The rod of a prosthetic knee's damper links the piston to a pin in the knee's head.

Datum: the piston's upper face, where the rod rests; up is toward the pin.

- Pin centre: 74.8 mm up. The pin runs in a bush 12 mm outside and 12 mm long, in a fork 12.4 mm wide whose inner wall is 10.8 mm from the pin's centre.
- Piston: a hub reaching 24.5 mm down, with a clear 8 mm bore and an M8 x 0.75 thread in its last 8.5 mm.
- Guide, with seal, bush and wiper for a 10 mm rod: it covers 2 to 21 mm up at one end of the stroke and 31 to 50 mm at the other.
- Load: 7.6 kN pull, 9.3 kN push, at walking pace for millions of steps. The piston must never work loose.
- Outside the guide: damp air and dust.
- Yearly number: 1,500.

Millions of pulls at 7.6 kN make every joint a risk, so stud, rod and eye are turned as one piece in 42CrMo4, then tempered. The rod is ground to 9.96 mm and hard chromed for the seal; its full diameter runs to 51 mm, past the 50 mm that the wiper reaches.

The eye is a 21 mm ball, which clears the fork's inner wall by 0.3 mm. Flats bring it to 12 mm wide and also hold the rod while the piston is tightened. Beside the bush's hole 93 mm² remain, so the pull averages 81 MPa; I estimate a peak of 400 at the hole's edge.

The stud threads only at the hub's far end. Between lies a waist of 6.8 mm, which tightening stretches with 13 kN: 360 MPa, and well over the 7.6 kN pull, so the shoulder stays seated. Waist and neck have rounded ends against fatigue.

The eye cannot pass the guide, so the rod enters it stud first, and a sharp 9.96 mm edge at the shoulder could cut wiper and seal, which would then leak. A full lead-in chamfer of 0.4 mm would take nearly half of the 0.9 mm ledge that rests on the piston. So the edge is rounded by 0.1 mm only, which leaves 0.8 mm of ledge, and the rod is fitted with a smooth cap over the stud, up to the shoulder: 9.96 mm outside, its nose tapered to 8 mm beyond the stud's end.

CAD program (build123d, mm):

```python
"""Piston rod. Toe-off pulls it with 7.6 kN against the extension stop: 400 MPa in the eye. The eye's flats hold the rod while the piston is tightened."""

import math
from build123d import *

HEAD_TILT = 5
LUG_ARM, LUG_RISE = 25, 10  # the rod's pin from the knee axis; degrees above the head's rear
PIVOT_X, PIVOT_Z = -3, -147  # the damper's lower pivot
ROD_D = 10
GUIDE_Z = 78
BUSH_D = 12
BUMPER_T = 2
EYE_L, EYE_D, EYE_W, EYE_BLEND, EYE_COLLAR, ROD_SEAM = 22, 21, 12, 6, 9.9, 9
STUD_D = 8
STUD_RELIEF = (6.8, 16.5)
STUD_END = -24.5


def sin(degrees):
    return math.sin(math.radians(degrees))


def cos(degrees):
    return math.cos(math.radians(degrees))


def lug_at(bent):
    """The rod's pin in the shin, with the knee bent so far."""
    rise = LUG_RISE - HEAD_TILT - bent
    return -LUG_ARM * cos(rise), LUG_ARM * sin(rise)


def damper_length(bent):
    return math.dist(lug_at(bent), (PIVOT_X, PIVOT_Z))


ROD_L = round(damper_length(0) - EYE_L - GUIDE_Z + BUMPER_T, 1)
SIDES = (1, -1)
ON_BASE = (Align.CENTER, Align.CENTER, Align.MIN)


def across(side, y, x=0, z=0):
    """A place at y on that side, its own z pointing outward."""
    return Pos(x, side * y, z) * Rot(-90 * side, 0, 0)


def profile(points, plane=Plane.XZ):
    """A closed outline; a third number rounds that corner."""
    with BuildSketch(plane) as sketch:
        Polygon(*[p[:2] for p in points], align=None)
        for x, y, *radius in points:
            if radius:
                fillet(sketch.vertices().sort_by_distance((x, y, 0))[0], radius[0])
    return sketch.sketch


def boss(d, z0, z1, mode=Mode.ADD):
    with Locations((0, 0, min(z0, z1))):
        Cylinder(d / 2, abs(z1 - z0), align=ON_BASE, mode=mode)


def bore(d, z0, z1, lead=0):
    """A hole from z0 to z1, with a lead-in chamfer at z0."""
    boss(d, z0, z1, Mode.SUBTRACT)
    if lead:
        with Locations(Pos(0, 0, z0) * Rot(180 * (z1 < z0), 0, 0)):
            Cone(d / 2 + lead, d / 2, lead, align=ON_BASE, mode=Mode.SUBTRACT)


def rod_blank(d=ROD_D - 0.04):
    """Stud, rod, neck and ball, turned in one; the stud's waist and the neck are rounded against fatigue, the shoulder's edge to spare wiper and seal."""
    r, stud, (waist, length), eye = d / 2, STUD_D / 2, STUD_RELIEF, ROD_L + EYE_L
    seam, collar = ROD_SEAM / 2, EYE_COLLAR / 2
    with BuildPart() as blank:
        with BuildSketch(Plane.XZ) as half:
            add(profile([(0, STUD_END), (stud - 0.55, STUD_END), (stud, STUD_END + 0.55), (stud, -length), (waist / 2, 1.2 - length, 1), (waist / 2, 0, 0.6), (r, 0, 0.1),
                         (r, ROD_L - 3 * (r - seam)), (seam, ROD_L, 0.4), (collar, ROD_L + 0.4), (collar, ROD_L + 2), (3.3, ROD_L + 6, 8), (5.2, eye - 8), (0, eye - 8)], Plane.XY))
            with Locations((0, eye)):
                Circle(EYE_D / 2)
            split(bisect_by=Plane.YZ)
            fillet(half.vertices().sort_by_distance((5, eye - 9, 0))[0], EYE_BLEND)
        revolve(axis=Axis.Z)
    return blank.part


with BuildPart() as rod:
    add(rod_blank())
    with Locations(*[across(side, EYE_W / 2, 0, ROD_L + EYE_L) for side in SIDES]):
        bore(2 * EYE_D, 0, EYE_D)
        bore(BUSH_D, 0, -EYE_W, lead=0.3)

result = rod.part
```
